Three screws hold the cap of a robot joint, in open wells on its top. A coloured ring has to hide them and keep water out, and come off by hand for service.

Datum: the cap's axis.

- Groove in the top: 78 to 103 across, 1.2 deep, tilted 3° to square
- Three wells in the groove's floor, radius 43.5, at 60°, 180° and 300° from the top's high side
- The wells run parallel to the axis. They are 6.4 wide at the cap's top face and narrow by 0.7° a side.
- The highest screw head lies 6.1 below that face
- The ring should end flush with the top
- No tools and no glue; 1000 a year

With no glue allowed, the ring must hold by its own squeeze, so it is moulded in TPE.

The band fills the groove: 77.8 to 103.2 across, 0.1 a side more than the groove, and 1.2 thick, so it ends flush. Its flanks lean by 0.1 to help it in.

Three plugs do the real holding and sealing. They taper from 6.8 to 6.5 at the tip, against a well of about 6.3 at that depth, so they are tight all the way down. They reach 4.5 below the top face and stay 1.6 clear of the highest screw head. Each is hollow from below, 3 deep, with about 1.2 of wall at the tip, so it gives as it goes in.

The plugs stand parallel to the cap's axis, not square to the tilted band, because that is how the wells run. The ring goes in and out in one straight move.

A plain band couldn't be taken out by hand: it would lie flush and tight at both edges, with no gap at all for a fingernail. So the band has a nail notch in its outer edge at the top's high side, midway between two plugs: 12 wide, 2 in from the edge and right through, which leaves 1.9 to the groove's wall. The underside behind it is hollowed 0.6 high for another 3, so that the nail gets under the band. The plugs still seal the wells.

The part in CadQuery (millimetres):

```python
"""Large blue ring. A soft ring that lifts out; its three plugs hold it and seal the cap's screw wells."""

from math import cos, radians, sin, tan
import cadquery as cq


class ARM:
    """Where the cap's screws stand."""
    post_r = 43.5


class LARGE:
    """The large module's sizes that the ring needs; top: height over the branch axis, and slope."""
    axis_z, top, trim, drive = 89, (67, 3), (78, 103), ARM


TRIM_T = 1.2
TRIM_FLANK = 0.1
TRIM_GRIP = 0.2
TRIM_PLUG_D = 6.8
TRIM_PLUG_L = 4.5
NAIL_W, NAIL_IN = 12, 2  # the notch for a fingernail: width, and depth from the band's outer edge
NAIL_UNDER, NAIL_H = 3, 0.6  # the hollow under the band behind the notch: depth and height
POST_ANGLES = (60, 180, 300)


def sloped(z, slope):
    """A plane across the axis at z that rises toward +x."""
    a = radians(slope)
    return cq.Plane(origin=(0, 0, z), xDir=(cos(a), 0, sin(a)), normal=(-sin(a), 0, cos(a)))


def ring_of(r, angles):
    return [(r * cos(radians(a)), r * sin(radians(a))) for a in angles]


def top_plane(m):
    return sloped(m.axis_z + m.top[0], m.top[1])


def trim_band(m, grip=0):
    """The band, lying flat with its top at z = 0."""
    inner, outer = m.trim[0] / 2 - grip / 2, m.trim[1] / 2 + grip / 2
    return (
        cq.Workplane("XZ")
        .polyline([(inner, 0), (inner + TRIM_FLANK, -TRIM_T), (outer - TRIM_FLANK, -TRIM_T), (outer, 0)])
        .close()
        .revolve(360, (0, 0, 0), (0, 1, 0))
    )


def well_mouths(m):
    """Where the cap's screw wells open on its slanted top"""
    return [(x, y, m.axis_z + m.top[0] + x * tan(radians(m.top[1]))) for x, y in ring_of(m.drive.post_r, POST_ANGLES)]


m = LARGE

notch_x = (m.trim[1] + TRIM_GRIP) / 2 - NAIL_IN  # on the high side, midway between two plugs
notch = cq.Workplane("XY").box(2 * NAIL_IN, NAIL_W, 3 * TRIM_T, centered=(False, True, True)).translate((notch_x, 0, 0))
# lets the nail under the band
under = cq.Workplane("XY").box(2 * NAIL_UNDER, NAIL_W, 2 * NAIL_H).translate((notch_x, 0, -TRIM_T))
band = trim_band(m, TRIM_GRIP).cut(notch).cut(under)

# a hollow plug, open at the bottom
plug_r = TRIM_PLUG_D / 2
plug_top = TRIM_PLUG_L - TRIM_T / 2
hollow_top = TRIM_PLUG_L - TRIM_T - 0.3
plug = (
    cq.Workplane("XZ")
    .polyline([
        (0, hollow_top),
        (plug_r - TRIM_T - 0.3, hollow_top),
        (plug_r - TRIM_T - 0.15, 0),
        (plug_r - 0.15, 0),
        (plug_r, plug_top),
        (0, plug_top),
    ])
    .close()
    .revolve(360, (0, 0, 0), (0, 1, 0))
)

ring = cq.Workplane(obj=band.val().moved(cq.Location(top_plane(m))))
for x, y, z in well_mouths(m):
    ring = ring.union(plug.translate((x, y, z - TRIM_PLUG_L)))

result = ring
```
